Design the claw of a folding grapnel, 60,000 a year, for use in mud and salt water. Measure from its pivot, a 7.9 mm pin, in a fork and hub slot both 5.4 mm wide. The shank, 10 mm in diameter, has its axis 20 mm inward. The slot's floor lies 2 mm below the pivot and ends 9 mm inward of it, at the hub's outer face; this floor must stop the claw from opening further. A flat cap, reaching to 4 mm inward of the pivot and chamfered by 0.4 mm at its rim, comes down to 11 mm above it and must clamp the open claw there. Raised 7.5 mm, the cap must let the claw fold until its point rests on the shank; lowered again, it must keep the claw folded. Open, the point should reach at least 55 mm outward. The catch pulls toward the cap with 1.45 kN, about 43 mm out, and mustn't slip.

The claw is a flat sickle of 5 mm stainless 17-4 PH, aged at 550 °C. Its back reaches 64.5 mm outward. The catch bends it with 1,450 × 43 = 62 N m, or about 300 MPa across the 8.2 mm pivot hole, too much for soft 304. A die would tear the slender point, so it is cut by laser.

Hardened 420 would bear the catch too, but salt water rusts and pits it, most of all in the pivot hole and under the heel, where it stays. 17-4 PH aged at 550 °C yields at about 1,000 MPa, over three times the catch's 300, and stands salt water about as well as 304. Like 304, it can still pit where salt water stays, so the hook must be rinsed in fresh water after use, with the claws swung to and fro.

Five teeth, about 7 mm apart, hold the catch; their tips and roots are rounded. The point is ground on both sides to about 3 mm.

Inward of the pivot is a heel. Its underside lands on the slot's floor, and its pad, about 6 mm long, meets the cap. The pad's far corner is 17 mm from the pivot, so it swings under the raised cap, which stands at 18.5. A notch between pad and toe takes the cap's rim when the claw is folded, after 55 degrees. The chin under the pivot is kept to 10 mm, which clears the hub. Pads are ground after ageing, so that all the claws clamp at one height.

The part in CadQuery (millimetres):

```python
"""Claw, about its pivot: x outward, y toward the cap."""

from math import acos, atan2, cos, degrees, radians, sin, tan
import cadquery as cq

SHANK_D = 10
CAP_D = 32
CAP_GAP = 3  # above the fork
CROWN_D = 22  # the hub's outer face
PIVOT_R, PIVOT_DROP = 20, 8  # from the shank's axis, and from the fork's top edge
CLAW_T = 5  # sheet of stainless 17-4 PH, aged at 550 °C
BACK_CENTRE, BACK_R = cq.Vector(-5.5, -62), 70
BELLY_CENTRE, BELLY_R = cq.Vector(0, -73), 64
BACK_START, BACK_END, BELLY_START = 86, -1, 80  # angles about those centres
TEETH, TOOTH_H = 5, 4.5
TOOTH_START, TOOTH_STEP, TOOTH_LEAN = 64.5, 6.5, 2  # angles along the belly
TIP_R, ROOT_R, POINT_R = 0.5, 1, 0.4
BEVEL_L, BEVEL_ANGLE = 4, 12  # ground on both sides of the point
PIVOT_HOLE, CHIN_DROP, CHIN_R = 8.2, 10, 18  # the chin under the pivot swings clear of the hub
HEEL_DROP, HEEL_PAD, HEEL_R = 2, 7, 1.5  # the heel lies between the slot's floor and the cap
TOE_ROOM, PAD_ROOM, CHIN_ROOM = 0.4, 2, 1  # from the heel's unrounded corners to shank and hub's outer face
NOTCH_ROOM = cq.Vector(0.8, 0.45)  # from the notch's root to the cap's rim when folded
HEEL_RISE = PIVOT_DROP + CAP_GAP


def polar(centre, radius, angle):
    return centre + cq.Vector(radius * cos(radians(angle)), radius * sin(radians(angle)))


POINT = polar(BACK_CENTRE, BACK_R - POINT_R, BACK_END)
SWING = degrees(acos((SHANK_D / 2 + POINT_R - PIVOT_R) / POINT.Length) + atan2(POINT.y, POINT.x))
FOLDED_NOTCH = cq.Vector(CAP_D / 2 - PIVOT_R, HEEL_RISE) - NOTCH_ROOM
NOTCH = polar(cq.Vector(0, 0), FOLDED_NOTCH.Length, SWING + degrees(atan2(FOLDED_NOTCH.y, FOLDED_NOTCH.x)))

roots = [polar(BELLY_CENTRE, BELLY_R, TOOTH_START - i * TOOTH_STEP) for i in range(TEETH + 1)]
tips = [polar(BELLY_CENTRE, BELLY_R - TOOTH_H, TOOTH_START - TOOTH_LEAN - i * TOOTH_STEP) for i in range(TEETH)]
chin = cq.Vector(0, -CHIN_DROP)
throat = cq.Vector(CROWN_D / 2 + CHIN_ROOM - PIVOT_R, -HEEL_DROP)
toe = cq.Vector(SHANK_D / 2 + TOE_ROOM - PIVOT_R, -HEEL_DROP)  # lands on the slot's floor
pad = [cq.Vector(SHANK_D / 2 + PAD_ROOM - PIVOT_R + x, HEEL_RISE) for x in (0, HEEL_PAD)]  # takes the cap's pressure
back_start = polar(BACK_CENTRE, BACK_R, BACK_START)

side, taper = CLAW_T / 2, 2 * BEVEL_L * tan(radians(BEVEL_ANGLE))

outline = (
    cq.Workplane("XY", origin=(0, 0, -side))
    .moveTo(back_start.x, back_start.y)
    .threePointArc(
        polar(BACK_CENTRE, BACK_R, (BACK_START + BACK_END) / 2),
        polar(BACK_CENTRE, BACK_R, BACK_END),
    )
    .tangentArcPoint(POINT + (BELLY_CENTRE - POINT).normalized() * POINT_R, relative=False)
    .radiusArc(roots[-1], -BELLY_R)
)
for tip, root in zip(reversed(tips), reversed(roots[:-1])):
    outline = outline.lineTo(tip.x, tip.y).lineTo(root.x, root.y)
outline = (
    outline.threePointArc(
        polar(BELLY_CENTRE, BELLY_R, (TOOTH_START + BELLY_START) / 2),
        polar(BELLY_CENTRE, BELLY_R, BELLY_START),
    )
    .lineTo(chin.x, chin.y)
    .radiusArc(throat, CHIN_R)
)
for corner in (toe, NOTCH, *pad):
    outline = outline.lineTo(corner.x, corner.y)

claw = outline.close().extrude(CLAW_T)
for corners, radius in ((tips + [toe] + pad, TIP_R), (roots + [NOTCH], ROOT_R), ([throat, back_start], HEEL_R)):
    claw = (
        claw.edges("|Z")
        .filter(lambda e: min((e.Center() - corner).Length for corner in corners) < 0.01)
        .fillet(radius)
    )

claw = claw.faces(">Z").workplane(origin=(0, 0, 0)).hole(PIVOT_HOLE)

bevel = (
    cq.Workplane("YZ")
    .moveTo(POINT.y + BEVEL_L, side)
    .lineTo(POINT.y - BEVEL_L, side)
    .lineTo(POINT.y - BEVEL_L, side - taper)
    .close()
    .extrude(BACK_R)
)
claw = claw.cut(bevel).cut(bevel.mirror("XY"))

result = claw
```
